Liquid refrigerant leaves a condenser through this pipe and runs to the receiver, at up to 32 bar. Taking the centre of the condenser's outlet face as datum, the outlet takes a 16 mm pipe 7 mm deep behind the face and seals on it with an O-ring, a separate 6 mm thick flange on the pipe bears on the face, and the receiver's socket, 10 mm deep and parallel to the outlet, has its mouth 300 mm ahead, 11 mm to the left and 7 mm higher. A fitting for the high-pressure switch and the pressure transmitter, with a round 22 mm saddle and a 6.4 mm spigot, stands upright on the pipe 129 mm from the face; 400 pipes are required yearly.

The outlet and the receiver are parallel but 13 mm out of line, so the pipe needs a shallow S. Two bends of 13° make it, at a radius of 32 mm.

The S begins about 40 mm from the pipe's end. The first 13 mm lie in the outlet and the flange, and must stay round and straight, because the O-ring seals directly on the tube. This end has an outside chamfer of 0.5 mm. Cut square, its edge could nick the O-ring and catch on the outlet's bore, which is only 0.1 mm wider than the pipe: it would have to be centred within 0.05 mm to go in, and with the chamfer 0.55 mm will do.

Copper of 16 × 1 mm brazes to the flange and the receiver, and carries 3.2 × 7.5 / 1 = 24 MPa in its plain wall.

After the S the pipe runs straight for 212 mm. The fitting's saddle sits on this part, clear of the bend, and laps its 6.5 mm hole by 7.7 mm along the pipe. The offset is partly sideways and partly upward, so the S lies in a tilted plane. The hole is therefore drilled after bending, to point straight up when the pipe is in place.

The part in OpenSCAD (millimetres):

```openscad
// Condensate pipe. The origin is the centre of its end in the outlet, 7 mm behind the outlet's face;
// x runs ahead to the receiver, y to the left and z up.

$fn = 96;
eps = 0.01;

INLET_Y = -14;
COIL_X = -444;
HEADER_Y = [INLET_Y - 280, INLET_Y + 280];
COIL_Z = 175;
TUBE_H = 2.3;
FIN_H = 7.7;
TUBE_PITCH = TUBE_H + FIN_H;
FIRST_TUBE = COIL_Z + FIN_H + TUBE_H / 2;
STUB_FACE = 25;
STUB_PILOT = 7;
LIQUID_Z = FIRST_TUBE + 15.5 * TUBE_PITCH;
STUB_END = COIL_X + STUB_FACE;
CONDENSATE_D = 16;
PIPE_WALL = 1;
PIPE_BEND = 2;  // the bend's centre-line radius is in diameters
PILOT_CHAMFER = 0.5;  // leads the pipe's end through the O-ring and into the outlet's bore
BRANCH_D = 6.5;
RECEIVER = [-34, -283];
CONDENSATE_Z = 346;
CROSS_X = -290;
CONDENSATE_PIPE = [
    [STUB_END - STUB_PILOT, HEADER_Y[0], LIQUID_Z],
    [-382, HEADER_Y[0], LIQUID_Z],
    [-325, RECEIVER[1], CONDENSATE_Z],
    [RECEIVER[0] - 75, RECEIVER[1], CONDENSATE_Z]
];
SERVICE_CROSS = [CROSS_X, RECEIVER[1], CONDENSATE_Z];

// A rod along x, from one place to another.
module rod(d, start, end) {
    translate([start, 0, 0])
        rotate([0, 90, 0])
            cylinder(d = d, h = end - start);
}

module elbow(d, bend, angle) {
    rotate_extrude(angle = angle)
        translate([bend, 0])
            circle(d = d);
}

// A solid offset run about the route's first point: its outer legs lie along x.
// over: what it adds at each end.
module run(route, d, bend, over = 0) {
    first = route[1] - route[0];
    slope = route[2] - route[1];
    last = route[3] - route[0];
    rise = norm([slope[1], slope[2]]);
    angle = atan2(rise, slope[0]);
    setback = bend * tan(angle / 2);
    x1 = first[0];
    x2 = x1 + slope[0];

    // the whole centre line lies in one plane, tilted about x
    rotate([atan2(slope[2], slope[1]), 0, 0]) {
        rod(d, -over, x1 - setback + eps);

        translate([x1 - setback, bend, 0])
            rotate([0, 0, -90])
                elbow(d, bend, angle);

        translate([x1, 0, 0])
            rotate([0, 0, angle])
                rod(d, setback - eps, norm(slope) - setback + eps);

        translate([x2 + setback, rise - bend, 0])
            rotate([0, 0, 90])
                elbow(d, bend, angle);

        translate([0, rise, 0])
            rod(d, x2 + setback - eps, last[0] + over);
    }
}

// What a 45 degree chamfer takes off the outside of a pipe's end at the origin; it runs on 1 mm past the pipe's surfaces.
module end_chamfer(d, size) {
    rotate([0, 90, 0])
        rotate_extrude()
            polygon([[d / 2 - size - 1, -1], [d / 2 + 1, -1], [d / 2 + 1, size + 1]]);
}

module pipe(route, d) {
    difference() {
        run(route, d, PIPE_BEND * d);
        run(route, d - 2 * PIPE_WALL, PIPE_BEND * d, over = 1);
        end_chamfer(d, PILOT_CHAMFER);
    }
}

// A pipe with a hole in its top for a brazed branch, at a place on the centre line.
module branched(route, d, at, hole) {
    difference() {
        pipe(route, d);
        translate(at - route[0])
            cylinder(d = hole, h = d);
    }
}

branched(CONDENSATE_PIPE, CONDENSATE_D, SERVICE_CROSS, BRANCH_D);
```
